Upper half of a pool robot's jet head. Besides closing the pump, it sets the direction of travel: something on it must catch on two pallets of the handle. Datum: centre of the head's underside, z up, outlet toward +y, mm.

- The lower half has its rim at z = 7.5, 60.5 in radius with a flat at y = 55, and screw bosses up to z = 18.5 at 50 radius, at -47, 30, 150 and 227°. Inside the rim a lip of 58 radius rises to z = 10, and beside the outlet a cutwater rises to z = 21.6.
- The pump's shaft ends at z = 15.
- The outlet spans x = -2 to 32, up to z = 20.
- The handle's hinge line runs along x at y = -8, z = 8. The pallets start at x = ±75 and reach 11 from that line; the hubs start at x = ±82.4. At each end of the handle's swing one pallet stands up and the other lies below z = 12.
- The head presses on a pallet with up to 1 N.
- Two snap-on trims, 1.5 thick, hide the screws. A repairer must get them off undamaged.
- Sun and pool water; 50,000 a year.

A fin on the rim does the catching. It lies at z = 13.6 to 16.6, above the hinge line, where a pallet stands in its way. It reaches x = 80, so it overlaps the pallet by 5 mm and still passes the hub with about 2 mm to spare. At 1 N its strength is no issue.

The cap is injection moulded in ASA for the sun, with 2.2 mm sides and a 3 mm top at z = 25. The shaft end keeps 7 mm of room, the cutwater 0.4 mm. One slide forms the underside of the fin; the rest draws straight.

The screws sit in 6 mm wells with 2 mm of plastic under each head. The trims lie in recesses 1.3 mm deep, flush but for a slight step. Each snaps behind three short ribs through slots in the top. Notches 8 mm wide at the recess edge admit a screwdriver to prise the trims off.

Five 2.5 mm holes let air out of the pump.

CAD program (build123d, mm):

```python
"""Head cap."""

from functools import cache
from math import cos, radians, sin, tan
from build123d import *

DRAFT, RIB_DRAFT = 1, 0.6
CLEAR = 3.3
BOSS = 6.6
PALLET_X = 75
HEAD_R = 60.5
HEAD_H = 25
HEAD_WALL = 2.2
HEAD_WAIST, HEAD_SEAM, NOZZLE_Y, FIN_Y = 3.5, 7.5, 55, 4.2
NOZZLE_X, NOZZLE_Z = (-2, 32), (4, 20)  # 15 off centre, so that the jet turns the head with 35 mN m
CAP_TOP = 3
TRIM_T = 1.3
TRIM_R = 56.5
PRY_NOTCHES, PRY_W, PRY_DEEP = (-26, 6), 8, 1.6
TRIM_HOOKS, HOOK_W, HOOK_Z = [(49, -19, 0), (52, 10, 0), (46, -4, 180)], 7.4, HEAD_H - 8.5  # x, y and the way the barb points
CAP_SCREWS, CAP_SCREW_R, CAP_BOSS_TOP = (-47, 30, 150, 227), 50, 18.5
CUT = Mode.SUBTRACT
FAR = 300


def outline(corners):
    """A closed outline through corners (x, y) or (x, y, radius)."""
    points, ends, edges = [Vector(*c[:2]) for c in corners], [], []
    for i, p in enumerate(points):
        r = corners[i][2] if len(corners[i]) > 2 else 0
        a, b = (points[i - 1] - p).normalized(), (points[(i + 1) % len(points)] - p).normalized()
        half = radians(a.get_angle(b)) / 2
        ends.append((p + a * (r / tan(half)), p + (a + b).normalized() * (r / sin(half) - r), p + b * (r / tan(half))) if r else (p,))
    for here, there in zip(ends, ends[1:] + ends[:1]):
        edges += [Edge.make_three_point_arc(*here)] if len(here) > 1 else []
        edges.append(Edge.make_line(here[-1], there[0]))
    return Wire(edges)


def inset(corners, by):
    """The corners of an outline that lies further in."""
    points, moved = [Vector(*c[:2]) for c in corners], []
    hand = 1 if sum(p.cross(q).Z for p, q in zip(points, points[1:] + points[:1])) > 0 else -1
    for i, p in enumerate(points):
        a, b = (p - points[i - 1]).normalized(), (points[(i + 1) % len(points)] - p).normalized()
        q = p + Vector(-a.Y - b.Y, a.X + b.X) * (hand * by / (1 + a.dot(b)))
        r = corners[i][2] if len(corners[i]) > 2 else 0
        moved.append((q.X, q.Y, r and max(r - by * (1 if hand * a.cross(b).Z > 0 else -1), 0.3)))
    return moved


def rect(w, l, r=0, at=(0, 0)):
    return [(at[0] + sx * w / 2, at[1] + sy * l / 2, r) for sx, sy in ((-1, -1), (1, -1), (1, 1), (-1, 1))]


def span(x0, x1, y0, y1, r=0):
    return rect(abs(x1 - x0), abs(y1 - y0), r, ((x0 + x1) / 2, (y0 + y1) / 2))


def prism(corners, z0, z1, draft=0, plane=Plane.XY):
    """The outline at z0, carried to z1 and leaning in on the way by the draft."""
    start = plane.offset(z0) * outline(corners)
    if not draft:
        return Solid.extrude(Face(start), plane.z_dir * (z1 - z0))
    return Solid.make_loft([start, plane.offset(z1) * outline(inset(corners, abs(z1 - z0) * tan(radians(draft))))], ruled=True)


def post(d, z0, z1, at=(0, 0), draft=0, plane=Plane.XY):
    """A round boss or hole of diameter d at z0, narrowing toward z1 by the draft."""
    foot = Plane(plane.from_local_coords((*at, z0)), plane.x_dir, plane.z_dir * (1 if z1 > z0 else -1))
    high = abs(z1 - z0)
    return Solid.make_cone(d / 2, d / 2 - high * tan(radians(draft)), high, foot) if draft else Solid.make_cylinder(d / 2, high, foot)


def rib(a, b, thick, z0, z1, draft=RIB_DRAFT):
    """A wall from a to b, this thick at its free edge z0 and growing toward its root z1."""
    a, b = Vector(*a), Vector(*b)
    side = (b - a).normalized().rotate(Axis.Z, 90) * (thick / 2)
    return prism([(p.X, p.Y) for p in (a - side, b - side, b + side, a + side)], z0, z1, -draft)


def left_right(*solids):
    return [*solids, *(s.mirror(Plane.YZ) for s in solids)]


def polar(r, angle):
    return r * cos(radians(angle)), r * sin(radians(angle))


def drum(t, z0, z1, draft):
    """The head's plan, a circle with a flat for the nozzle, t inside its skin."""
    by = t + abs(z0 - HEAD_WAIST) * tan(radians(DRAFT))
    return post(2 * (HEAD_R - by), z0, z1, draft=draft) & prism(span(-FAR, FAR, -FAR, NOZZLE_Y - by), z0, z1, draft)


def nozzle(z0, z1):
    return prism(span(*NOZZLE_X, NOZZLE_Y - 10, FAR), z0, z1, DRAFT)


def crescent(by, z0, z1):
    """The outline of the right trim."""
    inner = [(21, -58), (23, -40, 3), (45, -23, 30), (43.5, 12, 40), (28, 32, 22), (25.5, 58), (80, 58), (80, -58)]
    return prism(inset(inner, by), z0, z1) & post(2 * (TRIM_R - by), z0, z1) & prism(span(0, FAR, -FAR, NOZZLE_Y - 3.6 - by), z0, z1)


def at_hooks(solid):
    return [Pos(x, y) * solid.rotate(Axis.Z, way) for x, y, way in TRIM_HOOKS]


def pry_notches(deep, z0):
    """At the right trim's outer edge, for a screwdriver's blade."""
    return [prism(span(TRIM_R - deep, TRIM_R + 0.3, -PRY_W / 2, PRY_W / 2), z0, HEAD_H + 1).rotate(Axis.Z, a) for a in PRY_NOTCHES]


def upper_fin():
    """The tooth that the handle's pallets catch."""
    return prism([(58.6, -7), (PALLET_X - 3, FIN_Y), (80, FIN_Y, 0.8), (80, FIN_Y + 3, 0.8), (57.5, 13)], 13.6, 16.6)


@cache
def make_head_cap():
    under = HEAD_H - CAP_TOP
    with BuildPart() as cap:
        add(drum(0, HEAD_SEAM, HEAD_H, DRAFT))
        fillet(cap.edges().group_by(Axis.Z)[-1], 2.8)
        add(upper_fin())
        add(drum(HEAD_WALL, HEAD_SEAM, under, DRAFT), mode=CUT)
        add([post(BOSS + 2.4, CAP_BOSS_TOP, under + 1, polar(CAP_SCREW_R, a), -DRAFT) for a in CAP_SCREWS])
        add(left_right(*at_hooks(rib((0.95, -HOOK_W / 2), (0.95, HOOK_W / 2), 1.7, HOOK_Z, under + 0.5))))
        add(nozzle(HEAD_SEAM, NOZZLE_Z[1]), mode=CUT)
        add(left_right(crescent(0, HEAD_H - TRIM_T, HEAD_H + 1), *pry_notches(PRY_DEEP + 1, HEAD_H - TRIM_T - 0.6)), mode=CUT)
        add(left_right(*at_hooks(prism(rect(2.2, HOOK_W + 1, at=(-1.1, 0)), under - 0.01, HEAD_H))), mode=CUT)
        add([post(6, CAP_BOSS_TOP + 2, HEAD_H, polar(CAP_SCREW_R, a), -DRAFT) for a in CAP_SCREWS], mode=CUT)
        add([post(CLEAR, CAP_BOSS_TOP, HEAD_H, polar(CAP_SCREW_R, a)) for a in CAP_SCREWS], mode=CUT)
        with Locations((0, 0, HEAD_H)):
            with PolarLocations(51, 5, 252, 36, endpoint=True):
                Hole(1.25, CAP_TOP + 0.5)  # air vents
    return cap.part


result = make_head_cap()
```
